- Holds a MIG torch beside the collision mount on a welding robot's tool face. A changed torch must return to the same tool point.
- Datum: mount axis on the mount's end face (mm).
- Mount: end face 68 across, four M6 threads 10 deep on a 44 circle at 0°, 90°, 180° and 270°; two 4 mm dowels standing 5 high on a 56 circle at 22.5° and 202.5°.
- Torch: body 36 diameter, parallel to the mount axis, centred at (0, 66). A 50 mm collar on it rests on the holder's front face, 20 in front of the mount. The collar has a 4 mm dowel hole at (0, 44).
- Tool load: 70 N, swung and stopped quickly.
- Heat and spatter nearby. The torch is changed with one hex key.
- 400 a year.

The tool point depends on how torch and mount are located, so clamping and locating are kept apart, except in the bore, which both centres the torch and grips it. Two dowels fix the holder on the mount, one in a round hole and the other in a slot that points at it. The torch's collar sets its depth on the front face, and a 4 mm dowel sets its turn.

Clamping is by a 36 mm bore with a 2 mm slit. One M6 screw across the slit, 27 mm from the torch's axis, draws the bore shut, so a single key frees the torch.

The body is a 20 mm plate of 6061-T6, light at the end of the arm and milled from flat stock without tooling. Its outline is drawn taut round the mount face, the bore and the clamp ears, which leaves 8 mm of wall round the torch. The four mounting screws are sunk 8 mm, with 12 mm left under their heads.

The model, in CadQuery:

```python
"""Torch holder. One screw across the slit draws the bore shut on the torch."""

import math
import cadquery as cq

NEAR, FAR = -1, 1  # the two clamp ears, by the sign of x
LEAD = 0.5
CLEAR = {3: 3.4, 4: 4.5, 5: 5.5, 6: 6.6, 8: 9, 10: 11}  # clearance holes, ISO 273
SINK = {4: 8, 5: 10, 6: 11, 8: 16, 10: 18}  # counterbores


def polar(radius, angle, centre=(0, 0)):
    return centre[0] + radius * math.cos(math.radians(angle)), centre[1] + radius * math.sin(math.radians(angle))


def bearing_to(a, b):
    return math.degrees(math.atan2(b[1] - a[1], b[0] - a[0]))


def ring(circle, count, first=0, centre=(0, 0)):
    return [polar(circle / 2, first + 360 * k / count, centre) for k in range(count)]


DOWEL_SLOT = 0.5  # a dowel in a slot has so much room each way
HOLDER = 20
TORCH_OFFSET = 66
TORCH_D = 36
HOLDER_SCREWS = ring(44, 4)
HOLDER_DOWELS = ring(56, 2, 22.5)
TORCH_DOWEL_AT = (0, -22)
HOLDER_DOWEL_DEPTH = 6


def hull(circles):
    """The taut outline round circles (x, y, r)."""
    outermost = lambda angle: max(circles, key=lambda c: c[0] * math.cos(angle) + c[1] * math.sin(angle) + c[2])
    seen = [outermost(math.radians(a / 2 + 0.25)) for a in range(720)]
    chain = [c for c, before in zip(seen, seen[-1:] + seen) if c != before]
    normals = [bearing_to(a, b) - math.degrees(math.acos((a[2] - b[2]) / math.dist(a[:2], b[:2]))) for a, b in zip(chain, chain[1:] + chain[:1])]
    outline = cq.Workplane("XY").moveTo(*polar(chain[0][2], normals[-1], chain[0]))
    for a, b, arrive, leave in zip(chain, chain[1:] + chain[:1], normals[-1:] + normals, normals):
        middle = arrive + (leave - arrive) % 360 / 2
        outline = outline.threePointArc(polar(a[2], middle, a), polar(a[2], leave, a)).lineTo(*polar(b[2], leave, b))
    return outline.close()


def dowel_seats(dowels, d, depth):
    """A round hole for the first dowel, and a slot for the second."""
    # A dowel's slot points at what locates the piece, and only keeps it from turning.
    fixed, slotted = dowels
    angle = bearing_to(fixed, slotted)
    wide = d + 2 * LEAD
    at_fixed = cq.Workplane("XY", origin=(*fixed, 0))
    at_slotted = cq.Workplane("XY", origin=(*slotted, 0))
    round_hole = at_fixed.circle(d / 2).extrude(depth)
    round_lead = at_fixed.circle(wide / 2).extrude(LEAD, taper=45)
    slot = at_slotted.slot2D(d + 2 * DOWEL_SLOT, d, angle).extrude(depth)
    slot_lead = at_slotted.slot2D(wide + 2 * DOWEL_SLOT, wide, angle).extrude(LEAD, taper=45)
    return round_hole, round_lead, slot, slot_lead


CLAMP_AT, CLAMP_HALF, SLIT = TORCH_OFFSET + 27, 15, 2


def holder_outline():
    return hull([(0, 0, 33), (0, TORCH_OFFSET, 26), *[(side * (CLAMP_HALF - 4), CLAMP_AT + 5, 4) for side in (NEAR, FAR)]])


holder = (
    holder_outline()
    .extrude(HOLDER)
    .faces(">Z")
    .workplane(origin=(0, 0, HOLDER))
    .moveTo(0, TORCH_OFFSET)
    .cskHole(TORCH_D, TORCH_D + 2 * LEAD, 90)
)
holder = holder.cut(
    cq.Workplane("XY", origin=(0, TORCH_OFFSET, 0)).box(SLIT, 50, HOLDER, centered=(True, False, False))
)
holder = (
    holder.faces(">Z")
    .workplane(origin=(0, 0, HOLDER))
    .pushPoints(HOLDER_SCREWS)
    .cboreHole(CLEAR[6], SINK[6], 8)
)
for seat in dowel_seats(HOLDER_DOWELS, 4, HOLDER_DOWEL_DEPTH):
    holder = holder.cut(seat)
holder = (
    holder.faces(">Z")
    .workplane(origin=(0, 0, HOLDER))
    .moveTo(TORCH_DOWEL_AT[0], TORCH_OFFSET + TORCH_DOWEL_AT[1])
    .hole(4, 5)
)

screw_head = cq.Workplane("YZ", origin=(12, CLAMP_AT, HOLDER / 2))
screw_thread = cq.Workplane("YZ", origin=(0, CLAMP_AT, HOLDER / 2))
holder = (
    holder.cut(screw_head.circle(SINK[6] / 2).extrude(20))
    .cut(screw_head.circle(CLEAR[6] / 2).extrude(-12))
    .cut(screw_thread.circle(6 / 2).extrude(-30))
)

result = holder
```
